When a sprayer's tank is lowered into place, its outlet must plug itself in. Design the fixed half; 20,000 a year.

Datum: the outlet's axis on top of a 2.3 mm metal plate. The plate has 4.5 mm holes 22 mm to the left and right. The tank's spigot comes down on the axis to 28.6 mm above the plate. It is at most 23.6 mm across and carries an O-ring of 2.5 mm cord on a 20.1 mm seat, centred 41.3 mm up. Its flange stays 52.6 mm up. A self-closing valve in the spigot has a 10 mm mouth at 26.6 mm and opens when pushed from below.

The tank may sit 3 mm high or low. A hose of 12 mm bore and 16 mm outside, held by an ear clip, leads forward to the pumps, at 3.2 l/min and under 0.1 bar. The liquid is pesticide or fertiliser.

Farm chemicals and a one-piece shape with a side outlet point to moulded PP-GF30, with one slide for the hose tail.

The body is an upright cup on a 58 x 32 x 3 mm flange. Its bore is 24.1 mm where the O-ring sits, which leaves 2.0 mm for the 2.5 mm cord: a squeeze of a fifth. The smooth bore runs on above and below, so the seal still holds with the tank 3 mm high or low. A flared mouth, 27 mm wide, guides the spigot in. The rim ends 49.6 mm up, 3 mm short of the tank's flange.

A 4 mm pin in the middle opens the valve. It stands 10 mm into the valve's mouth, or 7 mm with the tank high. When the tank is lifted 4.8 mm, the O-ring leaves the smooth bore with the pin still 5.2 mm in. So the valve must be shut at 5.2 mm, or a full tank spills pesticide as it is set down or lifted out. It must be open at 7 mm, or a high tank feeds no pumps, and give way to 13 mm, or a low tank rests on the pin. The depth at which the valve opens and its travel are still to be checked before it is bought.

The hose tail leaves forward, 12.6 mm above the plate, and tapers from 12.8 mm to 12.3 mm at its tip, so that the hose goes on easily. The ear clip holds the hose; without it, the smooth taper would let it slip off. Its 8 mm bore passes 3.2 l/min at about 1 m/s.

The part in FreeCAD (millimetres):

```python
"""Tank coupling: x to the right, y forward, z up from the ground. The plate's top, the brief's datum, is at z = 176.45 (foot)."""

import math
import FreeCAD as App
import Part
from FreeCAD import Vector

DRAFT = 1.0  # mouldings
SHEET = 2.28
SPLAY_X, SPLAY_Y = 10, 8
SKID_H = 12.7
SKID_Z = 5
SKID_TOP = SKID_Z + SKID_H
BRACE_D = 19.05
BRACE_AT = 172.5
LEG_WAY = Vector(-math.tan(math.radians(SPLAY_X)), -math.tan(math.radians(SPLAY_Y)), 1).normalize()
BRACE_Z = SKID_TOP + LEG_WAY.z * BRACE_AT
RADAR_TOP = BRACE_Z - BRACE_D / 2 - SHEET
COUPLING_SCREWS, COUPLING_SEAT, COUPLING_TOP, SUCTION_Z = [(-22, 0), (22, 0)], 200, 226, 189


def tan(degrees):
    return math.tan(math.radians(degrees))


def oblong(x0, x1, y0, y1, z, r):
    """A rectangular wire at height z with corners of radius r."""
    m = r * (1 - math.sqrt(0.5))

    def line(xa, ya, xb, yb):
        return Part.LineSegment(Vector(xa, ya, z), Vector(xb, yb, z)).toShape()

    def arc(xa, ya, xm, ym, xb, yb):
        return Part.Arc(Vector(xa, ya, z), Vector(xm, ym, z), Vector(xb, yb, z)).toShape()

    return Part.Wire([
        line(x0 + r, y0, x1 - r, y0),
        arc(x1 - r, y0, x1 - m, y0 + m, x1, y0 + r),
        line(x1, y0 + r, x1, y1 - r),
        arc(x1, y1 - r, x1 - m, y1 - m, x1 - r, y1),
        line(x1 - r, y1, x0 + r, y1),
        arc(x0 + r, y1, x0 + m, y1 - m, x0, y1 - r),
        line(x0, y1 - r, x0, y0 + r),
        arc(x0, y0 + r, x0 + m, y0 + m, x0 + r, y0),
    ])


def block(x0, x1, y0, y1, z0, z1, r, draft):
    """The outline at z0, narrowing by the draft toward z1."""
    by = abs(z1 - z0) * tan(draft)
    return Part.makeLoft([
        oblong(x0, x1, y0, y1, z0, r),
        oblong(x0 + by, x1 - by, y0 + by, y1 - by, z1, r - by),
    ], True, True)


def peg(d, start, end, draft=0):
    """A boss, pin or hole of diameter d at start, narrowing by the draft toward end."""
    way = end - start
    if not draft:
        return Part.makeCylinder(d / 2, way.Length, start, way)
    return Part.makeCone(d / 2, d / 2 - way.Length * tan(draft), way.Length, start, way)


SPIGOT_END = 205
SUCTION_TAIL = 36

foot = RADAR_TOP + SHEET
floor = foot + 3

coupling = block(-29, 29, -16, 16, foot, floor, 8, DRAFT)
coupling = coupling.fuse([
    peg(30.4, Vector(0, 0, floor), Vector(0, 0, COUPLING_TOP), 0.6),
    peg(12.8, Vector(0, 10, SUCTION_Z), Vector(0, SUCTION_TAIL, SUCTION_Z), 0.6),
])
coupling = coupling.cut([
    Part.makeCone(10.9, 11.1, COUPLING_SEAT - floor, Vector(0, 0, floor)),
    Part.makeCone(11.88, 12.1, COUPLING_TOP - 3.5 - COUPLING_SEAT, Vector(0, 0, COUPLING_SEAT)),
    Part.makeCone(12.1, 13.5, 3.5, Vector(0, 0, COUPLING_TOP - 3.5)),
])
coupling = coupling.fuse(peg(4, Vector(0, 0, foot + 2), Vector(0, 0, SPIGOT_END + 8), 0.6))  # lifts the tank's valve
coupling = coupling.cut([
    peg(8.6, Vector(0, SUCTION_TAIL, SUCTION_Z), Vector(0, 6, SUCTION_Z), 0.6),
    *(peg(4.5, Vector(x, y, foot), Vector(x, y, floor)) for x, y in COUPLING_SCREWS),
])

result = coupling.removeSplitter()
Part.show(result)
```
